Design the loose lever for a hand pump, 2,400 a year. It plugs into a socket of 26 mm bore, whose mouth is 52 mm ahead of the pump's pivot and whose 4 mm stop pin is 12 mm behind it. The user pushes with up to 400 N, about 500 mm from the pivot, on a 100 mm long rubber grip. The lever also turns the pump's release screw, which has a 12 mm stem and a 4 mm cross pin, 32 mm long, centred 9 mm from the face around it. When not in use it stands over a 19 mm peg.

One tube does all three jobs. At 25 mm outside it slides into the 26 mm socket, and its 20 mm bore drops over both the 19 mm peg and the screw's stem.

The greatest bending is at the socket's mouth: 400 N x 0.448 m = 179 Nm. A 25 x 2.5 mm tube has a modulus of 0.91 cm³ and sees about 198 MPa, which S355 bears with a margin of 1.8. With a length of 555 mm the middle of the grip comes out about 500 mm from the pivot.

One end is notched through both walls, 5 mm wide and 9 mm deep with a round bottom. It drops over the 4 mm cross pin and turns the screw before the tube's end touches the face behind. The tube is sawn to length and the notch milled; the other end stays plain for the grip.

CAD program (CadQuery, mm):

```python
"""Handle."""

import cadquery as cq

HANDLE_D = 25
HANDLE_WALL = 2.5
HANDLE_L = 555
NOTCH = (5, 9)


def ring(bore, outside, height):
    return cq.Workplane("XY").circle(outside / 2).circle(bore / 2).extrude(height)


# takes the release screw's cross pin
notch = (
    cq.Workplane("XZ")
    .slot2D(2 * NOTCH[1], NOTCH[0], 90)
    .extrude(HANDLE_D, both=True)
)

result = ring(HANDLE_D - 2 * HANDLE_WALL, HANDLE_D, HANDLE_L).cut(notch)
```
